Two toothed belts run inside the cast aluminium forearm of a robot. Beside each is a window, 44 × 60 mm with 10 mm corners, through which a fitter guides the belt onto its pulleys. We need a cover for these windows.

Round each window the wall has a milled recess, 63 × 79 mm with 6.5 mm corners and 1.5 mm deep; the metal under it is 7.5 mm thick and can be tapped. The room behind is dry and must stay free of grinding dust. Nothing loads the cover apart from a knock. It is opened only to change a belt. Both windows are alike: 800 covers a year.

With no load to carry, the thinnest sheet that stays flat will do. I take 1.5 mm S235, which fills the recess and lies about flush with the wall, so there is no edge for a cable to catch on.

The outline is 62 × 78 mm with 6 mm corners. That drops into the recess with half a millimetre of play all round and overlaps the window by 9 mm on every side, a wide enough land for the sealant that keeps dust out.

Four 4.5 mm holes on 50 × 66 mm take M4 button-head screws. They sit out in the corners, where the window's own 10 mm rounding leaves the most metal for the threads. The lid is symmetrical, so it fits either way up and either window. It is laser-cut, tumbled to remove the burr, and painted with the arm's colour.

The model, in CadQuery:

```python
"""Belt lid."""

import cadquery as cq

CLEAR = {3: 3.4, 4: 4.5, 5: 5.5, 6: 6.6, 8: 9, 10: 11, 12: 13.5, 16: 18, 20: 22}
BELT_WINDOW = (44, 60)
BELT_LID_RIM = 9
BELT_LID_T = 1.52

BELT_LID = [length + 2 * BELT_LID_RIM for length in BELT_WINDOW]
BELT_LID_SCREWS = [length - 12 for length in BELT_LID]

lid = (
    cq.Workplane("XY")
    .box(*BELT_LID, BELT_LID_T, centered=(True, True, False))
    .edges("|Z")
    .fillet(6)
    .faces(">Z")
    .workplane(origin=(0, 0, 0))
    .rarray(*BELT_LID_SCREWS, 2, 2)
    .hole(CLEAR[4])
)

result = lid
```
